- Closes the back of a sealed gear unit and is the face by which the unit is held. z = 0 is that face, plus going into the unit.
- Host bracket: centres on a 45 mm h7 boss; sixteen M3 screws on a 54 mm circle at 18 degree steps, quarter positions free. They run on through the toothed ring into threads beyond.
- Four M3 x 14 cap screws at the quarter positions must hold the unit together before it is mounted, without touching the bracket.
- Fixed toothed ring: 59.95 mm outside, from z = 5.5 to 12. It has to be centred, and sealed with a 46.5 x 1 O-ring.
- A flexing sleeve, up to 44.3 mm across, turns inside that ring and ends at z = 5.5.
- Shaft: bearing 37 mm outside, z = -2 to 5, on a 0.5 mm shim; seal 37 x 5 behind it.
- A turning ring begins at z = 13.
- 91 N m torque; about 410 N m tilting at this face. Runs up to 40 K warmer than at assembly; 3,000 a year.

Everything here is round about one axis, so the cover is turned from C45 and thinly chromed against rust. Steel also keeps the bearing seat's fit as the unit warms.

The plate is 5.5 mm thick. A skirt of 60 mm bore runs on to z = 11, over most of the toothed ring, and stops 2 mm short of the turning ring. Its 0.05 mm of play lets the cover find the centre of the running mesh before the screws are tightened.

A recess 45 mm wide and 1 mm deep keeps the plate off the sleeve's end. The O-ring groove just outside it, from 46 to 49 mm, stays inside the bolt holes, so those can't leak.

All twenty holes are 3.5 mm. The four at the quarters are counterbored 3.3 mm, which sinks a 3 mm cap head below the face and leaves 2.2 mm under it. A 1 mm web separates shim and seal.

CAD program (CadQuery, mm):

```python
"""Rear cover. Mounting flange. z = 0 is its rear face; the skirt centres on the circular spline."""

import cadquery as cq

REAR_D = 64
BOSS_D = 45  # centring boss h7
REAR_BOSS = 8.5
EDGE, LEAD = 0.3, 0.5  # broken edges and lead-in chamfers
CORNER = 0.4  # radius at shoulders
PLAY = 0.02  # of pilots, h7 in H7, off the shaft
BOLT_D = 3.5  # clearance for M3
REAR_PCD, REAR_PLACES = 54, 20  # sixteen for the user's bolts, four for retaining screws
SCREWS = 4
SINK_D = 6.5
REAR_SINK = 3.3
FLEX_FLANGE_T = 3
FLEX_ROOM_D = 45  # kept clear round the bent rim
SPLINE_D, SPLINE_W = 60, 6.5
SPIGOT_D = 47
RING_W = 16
RING_OFFSET = 1  # the inner ring stands this far behind the outer one
RETAINER_T = 0.5
COVER_T, REAR_T = 4, 5.5  # plate thickness of the unit's front cover, and of this one
REAR_SKIRT, END_ROOM = 5.5, 1
BEARING_D, BEARING_W = 37, 7  # open 6805, in H7 seats
WEB_BORE = 33
SEAL_D, SEAL_W = 37, 5  # rotary shaft seal 25 x 37 x 5, in an H8 seat
SHIM_T = 0.5
CORD = 1
REAR_ORING = SPIGOT_D - 0.5
GROOVE_W, GROOVE_DEPTH = 1.5, 0.75
REAR_GROOVE_D = REAR_ORING + CORD
FLEX_AT = -COVER_T
OUTER_AT = FLEX_AT - FLEX_FLANGE_T
SPLINE_AT = OUTER_AT - RING_W - RING_OFFSET
SPLINE_END = SPLINE_AT - SPLINE_W
REAR_AT = SPLINE_END - REAR_T
REAR_BEARING_AT = SPLINE_END - RETAINER_T - BEARING_W
REAR_SHIM_SEAT = REAR_BEARING_AT - SHIM_T


def half_section(corners):
    """A turned outline in XZ. A corner is (diameter, z), or (diameter, z, size): a chamfer, or a radius if negative."""
    points = [(c[0] / 2, c[1]) for c in corners]
    section = cq.Sketch().polygon(points + points[:1])
    for d, z, size in (c for c in corners if len(c) == 3):
        section.reset().vertices(cq.selectors.NearestToPointSelector((d / 2, z, 0)))
        if size > 0:
            section.chamfer(size)
        else:
            section.fillet(-size)
    return section.reset()


def turned(section):
    return cq.Workplane("XZ").placeSketch(section).revolve(360, (0, 0, 0), (0, 1, 0))


def oring_groove(diameter, floor):
    """The section of a face groove for a 1 mm cord, squeezed by a quarter."""
    inner, outer, top = diameter - GROOVE_W, diameter + GROOVE_W, floor + GROOVE_DEPTH
    return half_section([(inner, floor), (outer, floor), (outer, top), (inner, top)])


room_floor, shim_seat, seal_floor = REAR_T - END_ROOM, REAR_SHIM_SEAT - REAR_AT, SEAL_W - REAR_BOSS
cover = turned(half_section([
    (SEAL_D, -REAR_BOSS, EDGE), (BOSS_D - PLAY, -REAR_BOSS, LEAD), (BOSS_D - PLAY, 0, -CORNER),
    (REAR_D - PLAY, 0, LEAD), (REAR_D - PLAY, REAR_T + REAR_SKIRT, EDGE),
    (SPLINE_D, REAR_T + REAR_SKIRT, LEAD), (SPLINE_D, REAR_T), (FLEX_ROOM_D, REAR_T), (FLEX_ROOM_D, room_floor),
    (BEARING_D, room_floor, LEAD), (BEARING_D, shim_seat), (WEB_BORE, shim_seat),
    (WEB_BORE, seal_floor), (SEAL_D, seal_floor)]))
cover = cover.cut(turned(oring_groove(REAR_GROOVE_D, REAR_T - GROOVE_DEPTH)))

bolt_holes = (
    cq.Workplane("XY")
    .polarArray(REAR_PCD / 2, 0, 360, REAR_PLACES)
    .circle(BOLT_D / 2)
    .extrude(REAR_T + REAR_SKIRT)
)
screw_sinks = (
    cq.Workplane("XY")
    .polarArray(REAR_PCD / 2, 0, 360, SCREWS)
    .circle(SINK_D / 2)
    .extrude(REAR_SINK)
)

result = cover.cut(bolt_holes).cut(screw_sinks)
```
